A groove runs round the upper corner of a vehicle's control housing, and its side needs a back wall that hides the inside and lets a lamp's cable through. Datum is the body's corner: the back wall's outer face lies 24 mm in from the side; lengthways it has the housing's front wall at 4 mm and its rear plate at 150; the groove's opening spans heights 312 to 370, with a 10 mm thick floor at its foot, and the lid's underside is at 385. The cable, in a rubber grommet for a 16 mm hole in 4 mm sheet, passes 116 mm back at height 346; 120 walls a year, with no load but a stray hand.

Nothing bears on this wall, so the cable's grommet decides its thickness: 4 mm S235, with one hole of 16 mm. It stays flat, and laser cutting finishes it.

Lengthways it fills the housing, 146 mm from front wall to rear plate. It can then be welded to the rear plate and along the groove's floor, and no bracket is needed.

In height it runs from 312 to 380 mm. The lower edge is level with the underside of the floor. The upper edge goes 10 mm past the top of the opening, so nobody looks over it into the housing, and still ends 5 mm under the lid, which can be put on last without touching it. It is coated together with the welded housing.

The model, in CadQuery:

```python
"""Back wall of the groove, drawn lying flat: x runs back from the body's corner, y is the height above the ground, and z = 0 is the outer face, 24 in from the side."""

import cadquery as cq

HALF_L = 1250
WRAP_T = 4
BACK_T = 8
GROOVE = (322, 370)
SILL_T = 10
LAMP_Z = sum(GROOVE) / 2
CORNER_LAMP_Y = 116
LAMP_WAY = 16
PLATE = 12
END_Y = 1080
NOSE_Y = END_Y + PLATE
CORNER_D = HALF_L - NOSE_Y

LINER_Z = (GROOVE[0] - SILL_T, GROOVE[1] + 10)

liner = (
    cq.Workplane("XY")
    .moveTo(WRAP_T, LINER_Z[0])
    .lineTo(CORNER_D - BACK_T, LINER_Z[0])
    .lineTo(CORNER_D - BACK_T, LINER_Z[1])
    .lineTo(WRAP_T, LINER_Z[1])
    .close()
    .moveTo(CORNER_LAMP_Y, LAMP_Z)
    .circle(LAMP_WAY / 2)
    .extrude(WRAP_T)
)

result = liner
```
